A jack's lifting arm has two 6 mm steel cheeks, each cradling a 38 mm pivot tube. The cradle is open at the top, 7 mm above the tube's axis, so the cheek can't hold the tube alone. This part ties the two together on the outside of each cheek. Measured from the arm's middle, the cheek's outer face is at 59.5 mm, the tube ends at 71.5 mm, and a fixed ring on the frame begins at 72 mm and must not be touched by anything rough as the arm swings through 65 degrees. Behind the tube, at the cradle's open top, the cheek's edge is only 31 mm from the axis. Below the tube a 3 mm doubler is welded on the cheek's outer face, its top edge 26.2 mm from the axis. Up to 57 kN passes between arm and shaft on each side. Both cheeks of 4,000 arms need one.

A closed ring does what the open cradle can't: it surrounds the tube completely and gives the cheek a weld all round wherever there is plate beneath. I turn it from S355, which welds readily to arm and tube.

It is 12 mm long, from the cheek to the tube's end, so the two finish flush and keep 0.5 mm from the frame's ring. The bore is 38.3 mm, to slide on without force. The outside is 50 mm: that leaves a 6 mm ledge on the cheek behind the tube, for a fillet weld. A larger ring would lose that ledge. Below the tube only 1.2 mm of cheek shows between ring and doubler, too little for a fillet of its own. So ring and doubler are both tacked on first, and the fillet there bridges the gap and joins the ring to the doubler as well. A ring over 52 mm would run into the doubler.

The weld to the tube has to lie on the end face, where nothing may stand proud. The bore's outer edge therefore has a 3 mm chamfer, which is filled with weld and dressed flush.

The model, in CadQuery:

```python
"""Arm sleeve. z = 0 lies on the cheek's outer face, 59.5 mm from the arm's middle; +z points outward."""

import cadquery as cq

ARM_W = 119
TUBE_D = 38
TUBE_L = 143
SLEEVE_D, SLEEVE_L = 50, (TUBE_L - ARM_W) / 2

result = (
    cq.Workplane("XY")
    .circle(SLEEVE_D / 2)
    .circle((TUBE_D + 0.3) / 2)
    .extrude(SLEEVE_L)
    .faces(">Z")
    .edges(cq.selectors.RadiusNthSelector(0))
    .chamfer(3)  # the weld to the tube is dressed flush
)
```
